Inside a robot's wrist a short shaft takes the drive from a mitre gear to a belt pulley. All distances run outward along it from the point where the two gear axes cross.

- Mitre gear: bore 20 mm, keyway 3 wide centred at 37.5, back face at 44. It thrusts outward only.
- Two ball bearings 10 × 26 × 8, at 46 to 54 and 76 to 84. A 0.3 mm shim, picked at assembly, lies before the first. Their inner rings are 15 mm across at the face.
- Belt pulley: bore 10, from 84 to 99.2, keyway 3 wide, belt centred at 92.85.
- Another shaft passes through the crossing: stay 15 mm away. A cover begins at 101.

It carries 2.1 N m at 4,670 rpm, and the belt pulls it sideways with up to 200 N. The gear runs in grease. We need 400 a year.

Bores of 20 and 10 mm settle the two main diameters, so the question is how the gear's thrust reaches the bearing. A 24 mm collar at 44 gives the gear's back a 2 mm shoulder. From there a step of 14 mm, only 0.4 long, passes the thrust through the shim to the inner ring alone; the collar stays 0.7 mm off the bearing's fixed parts.

The shaft is turned from C45, and loads are light. The belt's 200 N act 13 mm beyond the outer bearing's middle: 2.6 N m on a 10 mm shaft is 26 MPa. The gear bends it more: 2.1 N m at the middle of its teeth, 19.7 mm from the axis, is 107 N, and that acts 30 mm before the inner bearing's middle. There 3.2 N m on 10 mm is 33 MPa, still little for C45.

Keys carry the torque at both ends, in round-ended seats 10 mm long, milled on the same side. The shaft starts at 20, still within the gear and clear of the crossing. It ends at 99, level with the pulley and 2 mm short of the cover. The small end is plain, so bearings and pulley go on in order.

The part in CadQuery (millimetres):

```python
"""Cross shaft 5."""

import cadquery as cq

KEY = {9: (3, 1.4), 10: (3, 1.4), 11: (4, 1.8), 14: (5, 2.3), 19: (6, 2.8), 20: (3, 1.4), 24: (8, 3.3)}  # DIN 6885 by shaft: width, depth in the hub; the 20 end takes a smaller key than the standard's, to suit the gear's keyway

CHEEK_OUT = 84
INNER_BEARING_AT = 46
LARGE_MITRE_BACK = 44
MITRE_KEY_AT = 37.5
MITRE_SHIM = 0.3  # behind one gear of each pair; it is picked to set the backlash
KEY_L = 10


def key_floor(d):
    width, depth = KEY[d]
    return d / 2 + depth - width - 0.2


def key_seat(d, at):
    width = KEY[d][0]
    floor = key_floor(d)
    return cq.Workplane("YZ", origin=(floor, 0, at)).slot2D(KEY_L, width, 90).extrude(d / 2 - floor)


BELT_LINE = 8.85
SHIM_AT, PULLEY_AT, SHAFT_END = INNER_BEARING_AT - MITRE_SHIM, CHEEK_OUT, CHEEK_OUT + 15
CROSS_SHAFT_5 = [(0, 20), (20, 20), (20, LARGE_MITRE_BACK), (24, LARGE_MITRE_BACK), (24, SHIM_AT - 0.4), (14, SHIM_AT - 0.4), (14, SHIM_AT), (10, SHIM_AT), (10, SHAFT_END), (0, SHAFT_END)]  # diameter, z

result = (
    cq.Workplane("XZ")
    .polyline([(d / 2, z) for d, z in CROSS_SHAFT_5])
    .close()
    .revolve(360, (0, 0), (0, 1))
    .faces("<Z or >Z")
    .edges("%CIRCLE")
    .chamfer(0.5)
    .cut(key_seat(20, MITRE_KEY_AT))
    .cut(key_seat(10, PULLEY_AT + BELT_LINE))
)
```
